- Outer body of a serial adapter: holds two connectors against a 100 N pull, covers the wiring, gives grip and label space.
- Datum: plug flange front, y = 0; socket flange front at y = 49.6, facing away.
- Flanges 53.04 and 30.81 wide, 12.55 high, 1.0 thick, corners 1. Behind the plug's flange a rolled rim, 4.9 across and 0.3 high, stands round each screw hole.
- Behind them, D-shaped cups 41.3 x 10.7 and 18.9 x 10.5, ending 5 from the flange fronts.
- Foil-wrapped core between the cups, 9.0 thick: 36.2 wide at y = 7 to 9, tapering to 13.8 at 27.4 to 41.5. At the cups it widens to 38.8 and 16.2, and the foil, 0.1 thick, laps 3 over them. Two 3 mm holes at (10.5, 13.5) and (8.7, 18.5).
- Plug screws, centres 47.04: thread 2.845 x 4.6, shank 2.43, tip 4 out when home; must retreat over 4 and stay captive. Knobs 6.7 across, done up to 0.3 N m.
- Socket's threaded inserts, centres 24.99: barrel 4.4 to 6 behind the flange, last 1.8 enlarged to 5.6.
- At most 62 x 17 mm across; 0 to 50 °C; 200,000 a year.

The body must grip finished connectors and leave no joint to fasten, so it is moulded over them in hard plasticised PVC. The mould parts at half height, with 1 degree of draft; slides mask the mating faces.

A raised rim laps 0.3 over each flange's long edges. At the socket, PVC also closes round the inserts' heads: 100 N over two rings of 9.4 mm² is 5.3 MPa.

Each screw bore is 3.05 wide up to y = 5.1, then 2.63. The thread slides back 4.5 and stops at the step, while the shank passes with 0.1 a side. At assembly the screw is turned in from behind, and its thread forms its own groove through the narrow bore. A boss behind each ear gives the knob its seat at y = 7.3. The flank there is 19.8 from the middle, which clears the knob by 0.37.

Behind y = 10.4 the outline tapers with the core, so the cover on the flanks stays near 2 mm and fingers reach the knobs. Above and below the core it is about 3 mm. PVC fills the core's two holes and ties top to bottom. Sunk panels, 0.4 deep, carry the label and three grip bars.

CAD program (FreeCAD, mm):

```python
"""Body."""

import FreeCAD as App
import Part
from FreeCAD import Vector
from math import atan2, cos, degrees, radians, sin, tan

D_SLOPE = 10
FLANGE_H, FLANGE_R, MOUNT_HOLE = 12.55, 1, 3.05
SHEET, BEND_R = 0.5, 0.3
DRAFT = 1
PLAY = 0.05
PLUG = dict(w=38.96, h=8.36, r=2.6, flange=53.04, centres=47.04, back=1.17)
SOCKET = dict(w=16.33, h=7.9, r=2.5, flange=30.81, centres=24.99, back=1.3)
BACK_END = 5
EYELET_RIM_D = 4.9
EYELET_RIM_H = 0.3
RIVET_D = 4.4
RIVET_END = 6
ANCHOR_D = 5.6
ANCHOR_L = 1.8
LENGTH, HEIGHT, EDGE_R, OVERLAP = 49.6, 15.2, 0.3, 1.5
RIM, RIM_LAP = 0.5, 0.3
PLUG_EAR_W, PLUG_EAR_END, EAR_R = 55.8, 3.5, 1.8
HUMP_W, HUMP_END, HUMP_R = 43.4, 7.3, 3
PLATE_W, PLATE_R, TAPER_START, TAPER_END = 39.6, 1, 10.4, 34.2
NECK_W, BULGE_W, BULGE_H, BULGE_START = 10.2, 18, 13, 20
BLOCK_W, BLOCK_START, BLOCK_R = 21.4, 41.5, 1.5
SOCKET_EAR_W, SOCKET_EAR_START = 33.6, 45.8
SCREW_BOSS_D, SCREW_SEAT_D, NUT_BOSS_D, NUT_BOSS_START = 8.6, 7.8, 7.2, 42.6
LABEL_W, LABEL_START, LABEL_END, PANEL_DEPTH, PANEL_R = 29.4, 2.7, 9.8, 0.4, 0.8
GRIP_W, GRIP_START, GRIP_END, GRIP_SLOPE = 27.2, 13.4, 30.2, 31
BARS, BAR_START, BAR_PITCH, BAR_L, BAR_MARGIN = 3, 15.4, 5, 2.8, 2.2
NECK_PANEL_W, NECK_PANEL_DEPTH = 7.6, 0.15
SCREW_OUT = 4
SCREW_THREAD_L = 4.6
SCREW_TRAVEL = 4.5
KEEPER_D = 2.63
CORE_H, CORE_TAILS, CORE_NECK = 8.8, (36, 3), (13.6, 4)
CORE_ROWS = [(BACK_END, 38.6, 3), (7, *CORE_TAILS), (9, *CORE_TAILS), (27.4, *CORE_NECK), (41.5, *CORE_NECK), (LENGTH - BACK_END, 16, 3)]
CORE_HOLES, CORE_HOLE_D = [(10.5, 13.5), (8.7, 18.5)], 3
FOIL_T, FOIL_LAP = 0.1, 3
PLUG_AT = App.Placement(Vector(0, 0, 0), App.Rotation(Vector(1, 0, 0), 90)).toMatrix()
SOCKET_AT = App.Placement(Vector(0, LENGTH, 0), App.Rotation(Vector(0, 1, 1), 180)).toMatrix()


def mounts(c):
    return [(-c["centres"] / 2, 0), (c["centres"] / 2, 0)]


def rectangle(width, y0, y1):
    return [(-width / 2, y0), (width / 2, y0), (width / 2, y1), (-width / 2, y1)]


def polygon_face(points, z=0):
    corners = [Vector(x, y, z) for x, y in points]
    return Part.Face(Part.makePolygon(corners + corners[:1]))


def rounded_prism(points, z, depth, r):
    """A prism from z, with its upright edges rounded."""
    prism = polygon_face(points, z).extrude(Vector(0, 0, depth))
    return prism.makeFillet(r, [e for e in prism.Edges if e.BoundBox.ZLength > 0.01])


def d_face(c, grow, z=0):
    """The connector's D, grown all round."""
    x, y = c["w"] / 2 - c["r"], c["h"] / 2 - c["r"]
    narrow = x - 2 * y * tan(radians(D_SLOPE))
    face = polygon_face([(-narrow, -y), (narrow, -y), (x, y), (-x, y)], z)
    return face.makeOffset2D(c["r"] + grow)


def d_cup(c, grow, z0, z1, round_r):
    """A solid D from z0 down to z1, rounded at z1."""
    cup = d_face(c, grow, z0).extrude(Vector(0, 0, z1 - z0))
    bottom = min(cup.Faces, key=lambda f: f.CenterOfMass.z)
    return cup.makeFillet(round_r, bottom.Edges)


def core_section(y, w, r, grow):
    """A rounded rectangle across the core, grown all round."""
    x, z = w / 2 - r, CORE_H / 2 - r
    arcs = []
    for k, (cx, cz) in enumerate([(x, z), (-x, z), (-x, -z), (x, -z)]):
        angles = [radians(90 * k + a) for a in (0, 45, 90)]
        arcs.append([Vector(cx + (r + grow) * cos(a), y, cz + (r + grow) * sin(a)) for a in angles])
    edges = []
    for k, arc in enumerate(arcs):
        edges.append(Part.LineSegment(arcs[k - 1][2], arc[0]).toShape())
        edges.append(Part.Arc(*arc).toShape())
    return Part.Wire(edges)


def core_form(grow):
    sections = [core_section(y, w, r, grow) for y, w, r in CORE_ROWS]
    form = Part.makeLoft(sections, True, True)
    r = CORE_HOLE_D / 2
    for x, y in CORE_HOLES:
        for side in (1, -1):
            hole = Part.makeCone(r, r + CORE_H * tan(radians(DRAFT)), CORE_H, Vector(x, y, 0), Vector(0, 0, side))
            form = form.cut(hole)
    return form


def foil_form(grow):
    """The core and the ends of both back shells, grown all round."""
    form = core_form(grow)
    for c, at in ((PLUG, PLUG_AT), (SOCKET, SOCKET_AT)):
        cup = d_cup(c, c["back"] + grow, FOIL_LAP - BACK_END, -BACK_END - grow, BEND_R + SHEET + grow)
        form = form.fuse(cup.transformed(at))
    return form


def drafted_box(width, y0, y1):
    """The upper half of a block, drafted from the parting plane."""
    x, inset = width / 2, HEIGHT / 2 * tan(radians(DRAFT))
    # The wedge narrows along its own y, which is then turned up to z
    wedge = Part.makeWedge(
        -x, 0, -y1, -y1 + inset, -x + inset,
        x, HEIGHT / 2, -y0, -y0 - inset, x - inset,
    )
    return wedge.rotated(Vector(0, 0, 0), Vector(1, 0, 0), 90)


def boss(y0, d0, y1, d1):
    """The upper half of a round boss along y, with drafted ends."""
    flare = (d0 - d1) / 2 / (y1 - y0)
    # The round runs 1 mm past both ends, which the drafted box then trims
    profile = Part.makePolygon([
        Vector(0, y0 - 1, 0),
        Vector(0, y0 - 1, -d0 / 2 - flare),
        Vector(0, y1 + 1, -d1 / 2 + flare),
        Vector(0, y1 + 1, 0),
        Vector(0, y0 - 1, 0),
    ])
    form = Part.Face(profile).revolve(Vector(0, 0, 0), Vector(0, 1, 0), 360)
    form = form.common(drafted_box(2 * d0, y0, y1))
    return form.makeFillet(EDGE_R, [e for e in form.Edges if e.CenterOfMass.z > 0.01])


def body_block(width, y0, y1, r):
    """The upper half of a drafted block with rounded shoulders."""
    block = drafted_box(width, y0, y1)
    shoulders = [
        e for e in block.Edges
        if e.CenterOfMass.z > HEIGHT / 2 - 0.01 and e.BoundBox.XLength < 0.01
    ]
    block = block.makeFillet(r, shoulders)
    faces = sorted(block.Faces, key=lambda f: f.CenterOfMass.y)
    ends = faces[0].Edges + faces[-1].Edges
    return block.makeFillet(EDGE_R, [e for e in ends if e.CenterOfMass.z > 0.01])


def trapezium(width, y0, y1):
    end = width / 2 - (y1 - y0) * tan(radians(GRIP_SLOPE))
    return [(-width / 2, y0), (width / 2, y0), (end, y1), (-end, y1)]


def body_form():
    """The outside of the body."""
    # Tapered plate and neck; the plate's slanted sides meet inside the neck
    slant = degrees(atan2(TAPER_END - TAPER_START, (PLATE_W - NECK_W) / 2))
    plate = drafted_box(PLATE_W, OVERLAP, LENGTH)
    for side in (1, -1):
        trim = drafted_box(2 * LENGTH, -LENGTH, 0).rotated(Vector(0, 0, 0), Vector(0, 0, 1), -side * slant)
        plate = plate.common(trim.translated(Vector(side * PLATE_W / 2, TAPER_START, 0)))
    form = plate.fuse(drafted_box(NECK_W, TAPER_START, BLOCK_START + OVERLAP)).removeSplitter()
    form = form.makeFillet(PLATE_R, [
        e for e in form.Edges
        if e.CenterOfMass.z > HEIGHT / 2 - 0.01 and e.BoundBox.YLength > 0.01
    ])
    # At each end a flange, a cover for the back shell and two bosses
    form = form.fuse(body_block(PLUG_EAR_W, -RIM, PLUG_EAR_END, EAR_R))
    form = form.fuse(body_block(HUMP_W, OVERLAP, HUMP_END, HUMP_R))
    form = form.fuse(body_block(BLOCK_W, BLOCK_START, LENGTH - OVERLAP, BLOCK_R))
    form = form.fuse(body_block(SOCKET_EAR_W, SOCKET_EAR_START, LENGTH + RIM, EAR_R))
    screw_boss = boss(PLUG_EAR_END - OVERLAP, SCREW_BOSS_D, HUMP_END, SCREW_SEAT_D)
    for x, y in mounts(PLUG):
        form = form.fuse(screw_boss.translated(Vector(x, y, 0)))
    nut_boss = boss(NUT_BOSS_START, NUT_BOSS_D, LENGTH - OVERLAP, NUT_BOSS_D)
    for x, y in mounts(SOCKET):
        form = form.fuse(nut_boss.translated(Vector(x, y, 0)))
    # Label panel, grip panel with its bars, neck panel
    label = rounded_prism(rectangle(LABEL_W, LABEL_START, LABEL_END), HEIGHT / 2, -PANEL_DEPTH, PANEL_R)
    grip = rounded_prism(trapezium(GRIP_W, GRIP_START, GRIP_END), HEIGHT / 2, -PANEL_DEPTH, PANEL_R)
    for k in range(BARS):
        y = BAR_START + k * BAR_PITCH
        width = GRIP_W - 2 * (BAR_MARGIN + (y - GRIP_START) * tan(radians(GRIP_SLOPE)))
        bar = polygon_face(trapezium(width, y, y + BAR_L), HEIGHT / 2).extrude(Vector(0, 0, -PANEL_DEPTH))
        grip = grip.cut(bar)
    neck_panel = rounded_prism(
        rectangle(NECK_PANEL_W, TAPER_END, BLOCK_START), HEIGHT / 2, -NECK_PANEL_DEPTH, EDGE_R
    )
    form = form.cut(label).cut(grip).cut(neck_panel)
    form = form.fuse(form.mirror(Vector(0, 0, 0), Vector(0, 0, 1)))
    # Round sides of the neck
    x, r, y = (BULGE_W - BULGE_H) / 2, BULGE_H / 2, BULGE_START
    slot = Part.Wire([
        Part.LineSegment(Vector(-x, y, -r), Vector(x, y, -r)).toShape(),
        Part.Arc(Vector(x, y, -r), Vector(x + r, y, 0), Vector(x, y, r)).toShape(),
        Part.LineSegment(Vector(x, y, r), Vector(-x, y, r)).toShape(),
        Part.Arc(Vector(-x, y, r), Vector(-x - r, y, 0), Vector(-x, y, -r)).toShape(),
    ])
    bulge = Part.Face(slot).extrude(Vector(0, BLOCK_START + OVERLAP - BULGE_START, 0))
    return form.fuse(bulge).removeSplitter()


def rear_form(c):
    """A connector from its flange's front backward, as the body meets it."""
    flange = rounded_prism(  # with room for the flanges' trimmed edges
        rectangle(c["flange"] + 2 * PLAY, -FLANGE_H / 2 - PLAY, FLANGE_H / 2 + PLAY),
        0,
        -2 * SHEET,
        FLANGE_R + PLAY,
    )
    # The bend between the back shell and its flange
    x, y = (c["flange"] - 1) / 2, (FLANGE_H - 1) / 2
    form = d_cup(c, c["back"], -2 * SHEET, -BACK_END, BEND_R + SHEET).fuse(flange)
    bend = []
    for edge in form.Edges:
        centre = edge.CenterOfMass
        if abs(centre.x) < x and abs(centre.y) < y and abs(centre.z + 2 * SHEET) < 0.1:
            bend.append(edge)
    form = form.makeFillet(BEND_R, bend)
    if c is PLUG:
        for x, y in mounts(c):
            rim = Part.makeCylinder(EYELET_RIM_D / 2, EYELET_RIM_H, Vector(x, y, -2 * SHEET - EYELET_RIM_H))
            form = form.fuse(rim)
        return form
    # A rivet nut behind the flanges: its barrel, and the head that anchors the socket in the body's boss
    for x, y in mounts(c):
        barrel = Part.makeCylinder(RIVET_D / 2, RIVET_END - 2 * SHEET, Vector(x, y, -RIVET_END))
        anchor = Part.makeCylinder(ANCHOR_D / 2, ANCHOR_L, Vector(x, y, -RIVET_END))
        form = form.fuse(barrel).fuse(anchor)
    return form


def rim_opening(c, depth):
    """The raised rim laps over a flange's long edges, which locks the connector in and leaves room for the partner's nuts."""
    return rounded_prism(
        rectangle(c["flange"] + 2 * PLAY, RIM_LAP - FLANGE_H / 2, FLANGE_H / 2 - RIM_LAP),
        0,
        depth,
        FLANGE_R + PLAY,
    )


def screw_bore():
    """Room for the thread to slide back, then the keeper: a bore that only the shank slides through."""
    step = SCREW_THREAD_L + SCREW_TRAVEL - SCREW_OUT
    room = Part.makeCylinder(MOUNT_HOLE / 2, step, Vector(0, 0, 0), Vector(0, 1, 0))
    keeper = Part.makeCylinder(KEEPER_D / 2, HUMP_END + OVERLAP, Vector(0, 0, 0), Vector(0, 1, 0))
    return room.fuse(keeper)


body = body_form()
for c, at in ((PLUG, PLUG_AT), (SOCKET, SOCKET_AT)):
    body = body.cut(rim_opening(c, RIM).transformed(at))
    body = body.cut(rear_form(c).transformed(at))
body = body.cut(foil_form(FOIL_T))
for x, y in mounts(PLUG):
    body = body.cut(screw_bore().translated(Vector(x, y, 0)))

result = body.removeSplitter()
Part.show(result)
```
